Two cable legs leave a metal plug side by side. This part passes a pull on them, 125 N on one leg, to the housing, so that the solder joints inside carry none.

- x is measured from the centreline, y from the plug's front, z from the plane of the legs.
- Legs at x ±4.5: jacket 8.2 mm in diameter as gripped. Up to y 104 the shield is folded back and taped over it, 8.7 mm in diameter.
- Housing: rear wall at y 100.4, collar at y 109.4. Both faces lean 1.5°, so the gap widens toward z 0. Two necks join them within x ±5.25, with inner faces at z ±5.0.
- A sliding grip works alongside: inner faces at x ±9.6, and feet with a corner at x ±8.4, z -4.4. Its steel crosspiece passes at z -5.2.
- Yearly need: 100,000.

The block has to grip soft jackets and fill an odd space, so it is TPE moulded straight onto both legs, with the mould parting in their plane.

It is 9.1 mm long at that plane and has the housing's 1.5° draft, which leaves about 0.1 mm at each end. A pull brings it against the collar. It is 18.8 mm wide, 0.2 mm clear of the grip on each side. Two lugs rise to z 5.7 beside the upper neck. Below, it stops at z -5.0, clear of the crosspiece, and its 3.5 mm corner rounds pass the grip's feet by 0.4 mm.

The taped shield forms a step at y 104, but only 6.6 mm² a leg: 18.8 MPa if it worked alone, too much for TPE. The bond on the jacket behind it must carry most of the load, about 125 / 140 mm² = 0.89 MPa. That needs a pull test.

The wall outside the tape is only 0.55 mm.

CAD program (CadQuery, mm):

```python
"""Strain relief. It is moulded on the jackets and over the ends of the folded braids, and passes a pull on the cable to the collar."""

import cadquery as cq

LENGTH = 100.4
TAIL = 116.4
DRAFT = 1.5
PLAY = 0.1
SPINE_W = 10.5
NECK_Z = 5.0
COLLAR_Y = 109.4
REAR_WALL_Y = 98.4
LEG_X, RELIEF_W, LUG_Z = 4.5, 18.8, 5.7
JACKET_D = 8.2
TAPE_D = 8.7
FOLD_END = 104.0


def rods(d, start, end):
    """A rod along y for each of the two legs."""
    return (
        cq.Workplane("XZ", origin=(0, start, 0))
        .pushPoints([(LEG_X, 0), (-LEG_X, 0)])
        .circle(d / 2)
        .extrude(start - end)
    )


def drafted_block(height, radius):
    """A block that narrows upwards, with its top edges along y rounded."""
    return (
        cq.Workplane("XY", origin=(0, (LENGTH + COLLAR_Y) / 2, 0))
        .rect(RELIEF_W, COLLAR_Y - LENGTH + PLAY)
        .extrude(height, taper=DRAFT)
        .faces(">Z")
        .edges("|Y")
        .fillet(radius)
    )


# two lugs beside the neck; below, room for the crosspiece
lugs = drafted_block(LUG_Z, 1.5)
underside = drafted_block(NECK_Z, 3.5).mirror("XY")

neck = (
    cq.Workplane("XY")
    .box(SPINE_W + 2 * PLAY, TAIL, LUG_Z, centered=(True, False, False))
    .translate((0, 0, NECK_Z))
)

result = (
    lugs.union(underside)
    .cut(neck)
    .cut(rods(TAPE_D, REAR_WALL_Y, FOLD_END))
    .cut(rods(JACKET_D, REAR_WALL_Y, TAIL))
)
```
